Film rolls of up to 100 kg hang on this tube by their cardboard cores, of 76.2 mm bore. Inside, air pushes out four rows of gripping lugs, a quarter turn apart, with 5.2 kN a row. Each lug is 100 × 14 mm with round ends; their centres lie 71, 207 and 343 mm from the tube's rear end. Each row sits on one strip, which runs from 11 to 403 mm from that end. The strips' outer faces are 12 mm wide and rest 26.2 mm from the axis; the tube must stop them after about 3 mm. Two springs on each strip, 9 mm across, bear on the tube's bore 139 and 275 mm from the rear end and push the strip back. Plugs with 59.9 mm spigots close both ends, 435 mm apart. The rear one, 74 mm outside like the tube, is welded to it and carries it. The roll's centre can be 298 mm from the rear end. 40 a year, with constant rubbing from cores.

Outside, 74 mm leaves 1.1 mm all round in the core, enough to slide in by hand. Inside, 60 mm fits the spigots, and a strip's edges touch that bore after 3.2 mm, so the tube itself is the lugs' stop.

I use drawn S355 tube, faced to 435 mm, and mill three slots at each quarter turn. They are 100.4 × 14.4 mm, 0.2 mm of play all round a lug, and a cutter leaves the round ends by itself. Between slots there remain bridges of 35.6 mm.

The weakest place is the start of the first slot, 21 mm from the rear end. The moment there is 981 N × 0.277 m = 272 Nm, and the slotted section has 16 cm³, so the stress is 17 MPa. The weld at the rear end must be ground flush, since the core slides over it, and on a square edge the grinding would take nearly all of it away. So that outer edge has a bevel of 5 mm × 45°: the weld is a ring 5 mm deep with 17.5 cm³, and 981 N × 0.298 m = 292 Nm gives 17 MPa there too. The 7 mm wall is also the lugs' guide. The outside is chromed against wear, after the welding.

The part in CadQuery (millimetres):

```python
"""Mandrel tube. Its axis is z, and its rear end lies at z = 20."""

import cadquery as cq

MANDREL_D = 74
MANDREL_BORE = 60
MANDREL_L = 474
NOSE_L = 19
ROOT_T = 14
ROOT_NECK = 6
ROWS, SLOTS, SLOT_PITCH, SLOT_MIDDLE, SLOT_PLAY = 4, 3, 136, 227, 0.4
JAW_L = 100
JAW_W = 14
STRIP_T = 10
WELD_BEVEL = 5  # round the rear end; its weld is ground flush, then the tube is chromed
TUBE_START, TUBE_END = ROOT_T + ROOT_NECK, MANDREL_L - NOSE_L
SLOT_XS = [SLOT_PITCH * (k - (SLOTS - 1) / 2) for k in range(SLOTS)]


def evenly(count, first=0):
    return [first + 360 * k / count for k in range(count)]


bore, outside = MANDREL_BORE / 2, MANDREL_D / 2
part = (
    cq.Workplane("XY", origin=(0, 0, TUBE_START))
    .circle(outside)
    .circle(bore)
    .extrude(TUBE_END - TUBE_START)
    .faces("<Z")
    .edges(cq.selectors.RadiusNthSelector(-1))
    .chamfer(WELD_BEVEL)
)

slots = (
    cq.Workplane("YZ", origin=(outside, 0, SLOT_MIDDLE))
    .pushPoints([(0, x) for x in SLOT_XS])
    .slot2D(JAW_L + SLOT_PLAY, JAW_W + SLOT_PLAY, 90)
    .extrude(-STRIP_T)
)
for angle in evenly(ROWS):
    part = part.cut(slots.rotate((0, 0, 0), (0, 0, 1), angle))

result = part
```
